A leather spur strap is buttoned over this stud, which is fixed for good to a hinged steel plate.

- The plate is 2 mm thick. Its 5.2 mm hole is countersunk at 90° to 7 mm on the boot side, where nothing may stand proud.
- The leather is 4 to 5 mm thick, with a slit for round heads of 13 to 16 mm.
- The strap pulls sideways on the stud with 150 N.
- Left upright, the plate should tip outward, away from the boot. Alone it weighs 10 g, with its centre of mass 1.6 mm on the boot side of the hinge axis. The stud's seat is 2.15 mm on that same side.
- Sweat, rain and daily handling.
- 24,000 a year.

The head has to do two jobs: hold the leather and outweigh the plate. At 14 mm across and 4 mm high, the whole stud weighs about 5.3 g, centred 3.85 mm outside the hinge. That gives 20 g·mm against the plate's 16, so the balance lies outward; whether that overcomes the hinge's friction is to be tested. With a 3 mm head the balance would lie toward the boot.

The neck is 7 mm long, which leaves 2 mm beside the thickest leather. It is 6.5 mm thick. The weakest section is the tenon at the shoulder, 5.2 mm thick once riveted: with the pull at mid-neck it sees 150 × 3.5 / 13.8 = 38 MPa.

I cold head it from stainless 304 wire; at 24,000 a year that pays for its dies, and turning would cut most of a 14 mm bar to chips. A 5 mm tenon passes through the plate and is riveted until it fills the hole and countersink, then dressed flush. The domed head has a 0.4 mm radius round its rim, to spare the slit.

CAD program (CadQuery, mm):

```python
"""Button. As riveted, with its shoulder at z = 0: the tenon has swollen to fill hole and countersink."""

import math

import cadquery as cq

TUMBLED_R = 0.4  # on the rim's edges and in the neck's corner under the head
HANGER_T = 2
BUTTON_D = 14
BUTTON_H, BUTTON_RIM = 4, 0.8
NECK_D, NECK_L = 6.5, 7  # takes the slit end of a leather spur strap
TENON_D = 5  # before it is peened
TENON_HOLE = TENON_D + 0.2
SINK_D = 7  # the tenon is peened flush into this countersink

sink = (SINK_D - TENON_HOLE) / 2
top = NECK_L + BUTTON_H
dome_h = BUTTON_H - BUTTON_RIM
dome_r = ((BUTTON_D / 2) ** 2 + dome_h**2) / (2 * dome_h)
half_angle = math.asin(BUTTON_D / 2 / dome_r) / 2

button = (
    cq.Workplane("XZ")
    .moveTo(0, -HANGER_T)
    .lineTo(SINK_D / 2, -HANGER_T)
    .lineTo(TENON_HOLE / 2, sink - HANGER_T)
    .lineTo(TENON_HOLE / 2, 0)
    .lineTo(NECK_D / 2, 0)
    .lineTo(NECK_D / 2, NECK_L)
    .lineTo(BUTTON_D / 2, NECK_L)
    .lineTo(BUTTON_D / 2, NECK_L + BUTTON_RIM)
    .threePointArc(
        (dome_r * math.sin(half_angle), top - dome_r * (1 - math.cos(half_angle))),
        (0, top),
    )
    .close()
    .revolve(360, (0, 0, 0), (0, 1, 0))
)

# the neck's corner under the button and both edges of the rim
button = (
    button.edges("%CIRCLE")
    .filter(lambda e: NECK_L - 0.01 < e.Center().z < NECK_L + BUTTON_RIM + 0.01)
    .fillet(TUMBLED_R)
)

result = button
```
